When a wearer bends the wrist to close a prosthetic hand, the rear rim of its hard socket presses on the back of the wrist. A cushion is needed there.

- The socket's ceiling is 25 mm above the datum and flat to about 1 mm over a width of 34 mm, centred 2 mm toward the little finger. It then rounds down on both sides, to about 17 mm height some 25 mm from the datum.
- The rim is the ceiling's rear end. A fabric band begins 20 mm in front of it.
- The back of the wrist lies 5 to 7 mm under the ceiling.
- Load: up to 340 N at full effort, about 130 N in ordinary use.
- Skin contact and sweat; easy to renew.
- Quantity: 50 a year.

The rim is what hurts, so the cushion has to reach past it. I let it stand about 2 mm out of the socket and run nearly 20 mm inward, up to the band. That makes it 22 mm wide.

Across the wrist it follows the ceiling and both rounded shoulders, about 52 mm along the curve, so that the load does not end on a hard corner. The strip's area is about 11 cm², but the 2 mm outside the socket have nothing behind them, and seen from above the curved face on the skin is only about 45 mm long. So about 8.8 cm² bear the load. Spread evenly, 130 N gives 0.15 N/mm² and the full 340 N gives 0.39 N/mm². The latter is high for skin and bearable only briefly; comfort has to be tried on the wearer.

Self-adhesive foam of 5 mm just fills the least gap. It must be firm and closed-cell, such as orthopaedic EVA of about Shore A 30: soft foam would be squashed flat at these pressures and let the rim through, and open cells would soak up sweat. It is cut as a flat strip and bent into place, so it needs no forming, and a worn one peels off.

The part in CadQuery (millimetres):

```python
"""Palm pad. From the datum x runs toward the thumb and z up; y = 0 is the middle of the pad's width."""

import cadquery as cq

PALM_PAD_THICK = 5
PALM_PAD_WIDTH = 22
PALM_PAD_PATH = [(23.5, 15, 0), (15, 22.5, 26), (-18, 22.5, 20), (-24.5, 16.5, 0)]


def path_side(path, offset):
    """Corner points (x, z) of the path moved up by offset, with square ends."""
    points = [cq.Vector(x, z, 0) for x, z, _ in path]
    runs = [(b - a).normalized() for a, b in zip(points, points[1:])]
    normals = [cq.Vector(d.y, -d.x, 0) for d in runs]
    side = []
    for p, n, m in zip(points, normals[:1] + normals, normals + normals[-1:]):
        corner = p + (n + m) * (offset / (1 + n.dot(m)))
        side.append((corner.x, corner.y))
    return side


path = PALM_PAD_PATH
thickness = PALM_PAD_THICK
width = PALM_PAD_WIDTH

top = path_side(path, thickness / 2)
bottom = path_side(path, -thickness / 2)

strip = (
    cq.Workplane("XZ")
    .polyline(top + bottom[::-1])
    .close()
    .extrude(width / 2, both=True)
)

# Concentric bends on the top and bottom of the strip
for i in range(1, len(path) - 1):
    radius = path[i][2]
    for (x, z), r in ((top[i], radius + thickness / 2), (bottom[i], radius - thickness / 2)):
        strip = strip.edges(cq.selectors.NearestToPointSelector((x, 0, z))).fillet(r)

result = strip
```
